In a 400 V inverter-fed motor, the copper in each stator slot must be insulated from the iron. One spindle has 24 slots, so 4,800 liners a year are needed.

- The core is 70 mm long. Seen from its axis, a slot runs from a radius of 23.5 mm, where it is 3.4 mm wide, to a floor at 32 mm, where it is 5.6 mm wide. The floor's corners have a 1 mm radius.
- Wires are drawn in through the inner, narrow end. A separate strip comes in with them and closes that end.
- Where the coils leave the core they bend over its sharp edge. The winding heads take up 21 mm at each end.
- The winding's sensor trips at 130 °C. The whole is impregnated with resin.
- Copper needs 12.5 mm² of the slot's 38 mm².

The liner has to insulate at 130 °C and take little room. Aramid paper stands the heat and soaks up the resin; at 0.25 mm thick it uses about 14% of the slot.

It is cut to a strip and folded hot into a U that follows the flanks and the floor. The folds have a 1 mm outside radius like the slot, so the paper lies against the iron and leaves no hollow behind it. The inner end stays open across the full width for laying in the wires, and the legs run right up to 23.5 mm, where the closing strip can overlap them.

The liner is 80 mm long, 10 mm more than the core. The 5 mm that stands out at each end keeps the copper off the edge of the iron where the coils begin to bend, and still leaves 16 mm of each head clear of the liner.

The model, in OpenSCAD:

```openscad
// Slot liner.

$fn = 96;

CORE_L = 70;
SLOTS = 24;
TOOTH_W = 2.8;
SLOT_IN = 23.5;
SLOT_OUT = 32;
SLOT_R = 1;
LINER_T = 0.25;
CUFF = 5;
LINER_L = CORE_L + 2 * CUFF;
eps = 0.01;

function slot_half_width(x, inset = 0) =
    let (flank = 180 / SLOTS)
    x * tan(flank) - (TOOTH_W / 2 + inset) / cos(flank);

// A stator slot between parallel teeth, from a rounded floor to an open end, less an inset on the flanks.
module slot_section(floor_x, end, radius, inset = 0) {
    x = floor_x - radius;
    y = slot_half_width(x, inset + radius);
    w = slot_half_width(end, inset);
    hull() {
        for (side = [-1, 1])
            translate([x, side * y])
                circle(r = radius);
        polygon([[end, w], [end, -w], [x, 0]]);
    }
}

module liner_room(end) {
    slot_section(SLOT_OUT - LINER_T, end, SLOT_R - LINER_T, LINER_T);
}

module liner() {
    linear_extrude(height = LINER_L)
        difference() {
            slot_section(SLOT_OUT, SLOT_IN, SLOT_R);
            liner_room(SLOT_IN - eps);
        }
}

liner();
```
